This pin joins a hydraulic ram to the frame of a lift table, one at each end of two rams: 1,200 a year.

Positions run from the inner face of the first lug. The lugs stand at 0 to 20 and 100 to 120 mm and will be bored to suit the pin. The ram's eye is 40 mm wide, centred at 60 mm, and can house a standard wrapped dry bush of up to 50 mm bore; keep its pressure below 60 MPa. Spacers fill the gaps. At each ram's upper end an arm partly covers the far side at 120 mm, so the pin goes in from the near side and must not touch it.

Thrust is 75 kN at each lift and 88 kN at the relief valve's setting. The eye swings on the pin, which must not turn in the lugs. Our standard keeper is a 4 mm fork with a 20.3 mm slot, screwed to the near lug's face.

Bush pressure and bending set the diameter. At 40 mm the bush sees 88,000 / (40 x 40) = 55 MPa; at 35 mm it would see 63 MPa, over the limit. With the thrust spread over the eye and the lugs' centres 100 mm apart, the pin bends under 1.76 kNm, or 280 MPa. That asks for alloy steel: 42CrMo4, turned, hardened against wear from the swinging eye, and ground to 39.95 mm.

The pin ends at 119 mm, 1 mm short of the arm. There is no room for a head or a clip on that side, so everything that holds it is at the near end. Two milled flats, 20 mm apart and 4.5 mm long, slide into the keeper's slot. Behind them 5 mm of full diameter remains, so the one keeper stops both turning and end movement. The far end has a 1.5 mm chamfer to find its way through spacers, bush and second lug.

The model, in OpenSCAD:

```openscad
// Cylinder pin.

$fn = 96;

INNER_X = 305;
PLAY = 1;
EYE_BUSH = [40, 44, 40];
RUNNING_FIT = 0.05;
EAR_T = 20;
EAR_GAP = 80;
KEEPER_T = 4;
PIN_FLATS = 20;
PIN_END = 5;
FLATS_Z = [-KEEPER_T - 0.3, 0.2];
EAR_X = INNER_X - 2 * EAR_T - EAR_GAP;
CYLINDER_PIN = [EYE_BUSH[0], INNER_X - EAR_X - PLAY];

// A pin with two flats for its keeper; z = 0 is the face that the keeper lies on.
module kept_pin(d, length) {
    r = (d - RUNNING_FIT) / 2;
    z0 = FLATS_Z[0];
    z1 = FLATS_Z[1];
    start = z0 - PIN_END;

    difference() {
        rotate_extrude()
            polygon([
                [0, start],
                [r - 1, start],
                [r, start + 1],
                [r, length - 1.5],
                [r - 1.5, length],
                [0, length]
            ]);

        // flats
        for (side = [-1, 1])
            translate([0, side * (PIN_FLATS + d) / 2, (z0 + z1) / 2])
                cube([d, d, z1 - z0], center = true);
    }
}

kept_pin(CYLINDER_PIN[0], CYLINDER_PIN[1]);
```
